We need the end seal for the ball guide of a linear carriage. It keeps dust out of the balls and grease in, sliding along the base at up to 0.2 m/s with little drag.

Measure from the ball row's centreline and from the flat cap face that the seal lies on.

- The base's wall is 0.5 mm outward. It has a groove of 2 mm radius round the row, with a slot 1.5 mm wide and 1.9 mm deep in its bottom. Two vees, 1.4 mm wide and 0.7 mm deep, run along the wall 5.7 mm above and below the row.
- The slider's flank ends 0.5 mm inward of the row.
- Two 5 mm sleeves pass through, 8 mm inward and 9 mm above and below. They stop a steel cover plate 1.3 mm off the cap. The plate's edge is 1.5 mm inward.
- A 1 mm wire end passes through 7.5 mm inward, at row height.

Room: 14 mm up and down, 15 mm inward, 6 mm off the cap. Mineral grease. 4,000 a year.

Mineral grease and a sliding lip point to NBR, moulded because the lip follows a shaped wall.

The body is a 1.5 mm sheet. The plate stops at 1.3 mm, so the sheet is squeezed by 0.2 mm and seals on the cap while the sleeves take the screws' force. Holes of 5 mm fit the sleeves, and a 3.2 mm hole clears the wire.

From the outer edge a lip leans out past the plate, 3 mm high and 0.84 mm thick (0.9 mm measured along the sheet). It reaches 1.2 mm across a gap of 1 mm, so it bends by only 0.2 mm and drags little. At the row it becomes a cone that opens to 2.2 mm radius in the 2 mm groove, with the same 0.2 mm of bend.

The sheet is 26.6 mm high. The slot in the groove's bottom is not wiped, which leaves dust a small gap. Nor are the wall's two vees: the lip has only 0.2 mm of bend for their 0.7 mm of depth, which leaves two more. So the seal as drawn doesn't yet keep all dust out and grease in: the lip must get three ribs on its outside, shaped to fill these gaps at its edge, 0.7 mm high for the vees and 1.9 mm for the slot. Drag is to be measured.

CAD program (CadQuery, mm):

```python
"""Wiper. The origin lies on the cap's face at row height, 5.5 mm inward of the ball row; x points to the base's wall, z away from the cap."""

import cadquery as cq

CHANNEL_W = 84
BALL_D = 4
BALL_Y = 41.5
TURN_R = 5.5
TURN_Y = BALL_Y - TURN_R
RACE_GAP = CHANNEL_W / 2 - BALL_Y  # from the ball line to each raceway's face
CAP_SCREW_Y = 33.5
CAP_SCREW_DZ = 9
SLEEVE_D = 5
HOOK_Y = 34
WIPER_T = 1.5
WIPER_IN_Y = 28.5
WIPER_HIGH = 26.6
WIPER_LIP = (3, 0.9)
WIPER_BEND = 0.2
BODY_Y = BALL_Y - RACE_GAP
SIDES = (-1, 1)


def wiper_plate(side_y, screw_hole, hook_hole):
    return (
        cq.Workplane("XY")
        .box(side_y - WIPER_IN_Y, WIPER_HIGH, WIPER_T, centered=(False, True, False))
        .translate((WIPER_IN_Y - TURN_Y, 0, 0))
        .edges("|Z and <X")
        .fillet(2)
        .faces(">Z")
        .workplane(origin=(0, 0, 0))
        .pushPoints([(CAP_SCREW_Y - TURN_Y, s * CAP_SCREW_DZ) for s in SIDES])
        .hole(screw_hole)
        .faces(">Z")
        .workplane(origin=(0, 0, 0))
        .pushPoints([(HOOK_Y - TURN_Y, 0)])
        .hole(hook_hole)
    )


FLANK_GAP = CHANNEL_W / 2 - BODY_Y
WIPER_REACH, WIPER_ROOT_R = FLANK_GAP + WIPER_BEND, BALL_D / 2 - FLANK_GAP


def wiper_flare(wall):
    """The outside of the wiper's lip, along the base's wall and round its groove, or with a wall the room in it."""
    root, radius, length = BODY_Y - TURN_Y - wall, WIPER_ROOT_R - wall, WIPER_LIP[0]
    cone = cq.Solid.makeCone(radius, radius + WIPER_REACH, length, pnt=cq.Vector(TURN_R, 0, WIPER_T))
    return (
        cq.Workplane("XZ")
        .polyline([(0, WIPER_T), (root, WIPER_T), (root + WIPER_REACH, WIPER_T + length), (0, WIPER_T + length)])
        .close()
        .extrude(WIPER_HIGH / 2, both=True)
        .union(cq.Workplane(obj=cone))
    )


wiper = (
    wiper_flare(0)
    .cut(wiper_flare(WIPER_LIP[1]))
    .union(wiper_plate(BODY_Y, SLEEVE_D, 3.2))
    .union(cq.Workplane("XY").center(TURN_R, 0).circle(WIPER_ROOT_R).extrude(WIPER_T))
)

result = wiper
```
